Robot cables pass through a hollow steel journal and rub on it as the joint swings from −100° to +135°; this piece protects them. The journal's bore is 77 mm across and 27 mm long, from its outer flange face to its inner tip. At the tip the bore widens to 78 mm over the last 2.2 mm. A steel bracket turns inside with the arm and sweeps a circle 70.3 mm across. The flange's screws leave its face free up to 90 mm across. The piece must stay put at 0 to 40 °C without glue, and goes in from the flange side. One per robot, 400 robots a year.

Cables need a smooth, slippery wall, so I turn a bush from acetal. Its bore is 74 mm, which clears the turning bracket by 1.8 mm all round and leaves a wall of about 1.5 mm.

The outside is 77.1 mm, a light press fit at room temperature. Acetal shrinks about 0.0001 per kelvin more than steel. Over 20 K that is 0.15 mm on this diameter, so at 0 °C the press fit is gone. A barb 0.35 mm high therefore snaps into the widened tip. Its back is square and its front has a 1 mm lead-in. Passing the bore squeezes it by 0.8 mm, or 1% of its diameter, which acetal bears.

At the other end a collar, 83 mm across and 2 mm thick, rests on the flange. Barb and collar together hold the bush both ways. The bore's edges are chamfered for the cables.

The part in build123d (millimetres):

```python
"""J2 liner."""

from typing import NamedTuple
from build123d import *

class Journal(NamedTuple):
    """A hollow pivot on a fork's cable side, with its ball bearing (bore, outside, width).
    The reducer's rollers locate the joint. So the journal has play in its cheek, finds its place from the bearing, and is only then screwed tight."""

    bearing: tuple
    flange: float
    pilot: float
    pilot_length: float
    gap: float
    bore: float
    circle: float
    screw: float
    barbed: bool = False  # a wide liner shrinks loose in the cold, so it has a barb that snaps into a recess in the journal's tip

    @property
    def seat(self):
        """The H7 bore in which the outer ring slides, with end float: diameter and depth. Only the inner ring is pressed."""
        return self.bearing[1] + SNUG, self.bearing[2] + END_FLOAT


LEAD_IN = 0.5
PRESS = 0.02
SNUG = 0.02
FLOAT = 0.4
END_FLOAT = 0.5
J2_JOURNAL = Journal((85, 110, 13), 109, 93, 8, 2, 77, 101, 4, barbed=True)
JOURNAL_FLANGE = 4
LINER_WALL, LINER_COLLAR, LINER_PRESS = 1.5, (3, 2), 0.1  # the cables rub on acetal; the collar: wide, high
LINER_BARB, BARB_RECESS = (0.35, 1, 2), (0.5, 2.2)  # high, length of its lead-in, long; the recess: deep, long


def turned(points, plane=Plane.XY):
    """The profile (radius, height) turned about the plane's normal."""
    with BuildPart() as part:
        with BuildSketch(Plane(plane.origin, plane.x_dir, -plane.y_dir)):
            with BuildLine():
                Polyline(*points, close=True)
            make_face()
        revolve(axis=Axis(plane.origin, plane.z_dir))
    return part.part


def stepped(steps, inside=False, lead=LEAD_IN):
    """The line (radius, z) along steps (diameter, from, to), with a chamfer on every edge that stands out."""
    points, way = [], -1 if inside else 1
    for k, (d, start, end) in enumerate(steps):
        r = d / 2
        for z, other, run in ((start, steps[k - 1][0] if k else None, 1), (end, steps[k + 1][0] if k + 1 < len(steps) else None, -1)):
            proud = other is None or (d - other) * way > 2.4 * lead
            points += [(r - way * lead, z), (r, z + run * lead)][::run] if proud else [(r, z)]
    return points


def journal_steps(j):
    """The flange's seat lies on z = 0, the spigot points toward -z."""
    bore, _, width = j.bearing
    neck, tip = -j.pilot_length - j.gap, -j.pilot_length - j.gap - width
    outside = [(bore + PRESS / 2, tip, neck), (bore + 4, neck, -j.pilot_length), (j.pilot - FLOAT, -j.pilot_length, 0), (j.flange, 0, JOURNAL_FLANGE)]
    deep, long = BARB_RECESS
    return outside, [(j.bore + 2 * deep, tip, tip + long), (j.bore, tip + long, JOURNAL_FLANGE)] if j.barbed else [(j.bore, tip, JOURNAL_FLANGE)]


def liner_steps(j):
    """A bush through the whole journal, with a collar on its flange."""
    (wide, high), tip = LINER_COLLAR, journal_steps(j)[0][0][1]
    return [(j.bore + LINER_PRESS, tip, JOURNAL_FLANGE), (j.bore + 2 * wide, JOURNAL_FLANGE, JOURNAL_FLANGE + high)], [(j.bore - 2 * LINER_WALL, tip, JOURNAL_FLANGE + high)]


def barbed_line(j):
    """The liner's outside (radius, z): its tip, the barb's lead-in, crest and square back, the seat and the collar."""
    (high, lead, long), line = LINER_BARB, stepped(liner_steps(j)[0])
    (_, tip), (r, start) = line[:2]
    return [*line[:2], (r + high, start + lead), (r + high, tip + long), (r, tip + long), *line[2:]]


j = J2_JOURNAL

result = turned(barbed_line(j) + stepped(liner_steps(j)[1], True)[::-1])
```
